A gear hub on a one-way clutch can drift along its shaft. This piece stops it at one end and also spaces a bearing from the clutch's inner race.

Take the face of the bearing's inner ring as zero. The ring is 8 mm in bore and about 11.5 mm across its land; the outer ring stands still. The shaft is 8 mm up to 6 mm, then 12 mm. The race, 25 mm across, ends at 5.8 mm. The hub is steel; its end face lies at 6 mm and spans 29 to 35 mm in diameter.

Normally all turn together. With the engine stopped, the shaft runs at up to 2,917 rpm against a standing hub, with only light end thrust and a trace of grease. Another gear passes 18.7 mm from the shaft axis. Make 15 a year.

Steel on steel could seize here: at the hub's contact radius of about 16 mm the rubbing speed is 305 rad/s x 16 mm = 4.9 m/s, with little grease. Phosphor bronze against the steel hub suits that, and the light thrust does not ask for a rolling bearing.

The collar is 5.8 mm long, so it meets the race before the step of the shaft and leaves the hub 0.2 mm of play. A flange 34 mm in diameter and 2 mm thick covers most of the hub's end face. Its 17 mm radius keeps 1.7 mm from the passing gear.

Behind the flange, an 11 mm neck touches only the bearing's inner ring. The bore is 8.04 mm and slips over the shaft. Everything is round, so the piece is turned from bar, parted off and faced.

The part in CadQuery (millimetres):

```python
"""Thrust collar. The face of the bearing's inner ring, the brief's zero, lies at z = -14; z runs toward the hub."""

import cadquery as cq

EDGE = 0.3  # lead-in of bores, and broken edge of turned pieces
REAR_FACES = (-104, -92)
MAIN_FACE = 20
MAIN_GEAR_X = -78
HUB_WEB = 3
FREEWHEEL, FREEWHEEL_PLAY = (25, 32, 30), 0.2  # drawn-cup roller clutch HFL2530: bore, outside, width
HUB_LIP = (29, 1)
THRUST_D = 34

HUB_L = MAIN_FACE + HUB_WEB
HUB_TAIL = HUB_L - FREEWHEEL[2] - HUB_LIP[1]  # z = 0 is the main gear's rear face
RACE_SPAN = (HUB_TAIL - FREEWHEEL_PLAY, HUB_L + FREEWHEEL_PLAY)
TAIL_X = REAR_FACES[1] - MAIN_GEAR_X

result = (
    cq.Workplane("XY", origin=(0, 0, RACE_SPAN[0] - 2))
    .circle(THRUST_D / 2)
    .extrude(2)
    .edges("%CIRCLE")
    .chamfer(EDGE)
    .faces("<Z")
    .workplane()
    .circle(5.5)
    .extrude(RACE_SPAN[0] - 2 - TAIL_X)
    .faces("<Z")
    .workplane()
    .hole(2 * 4.02)
    .faces("<Z")
    .edges()
    .chamfer(EDGE)
    .faces(">Z")
    .edges(cq.selectors.RadiusNthSelector(0))
    .chamfer(EDGE)
)
```
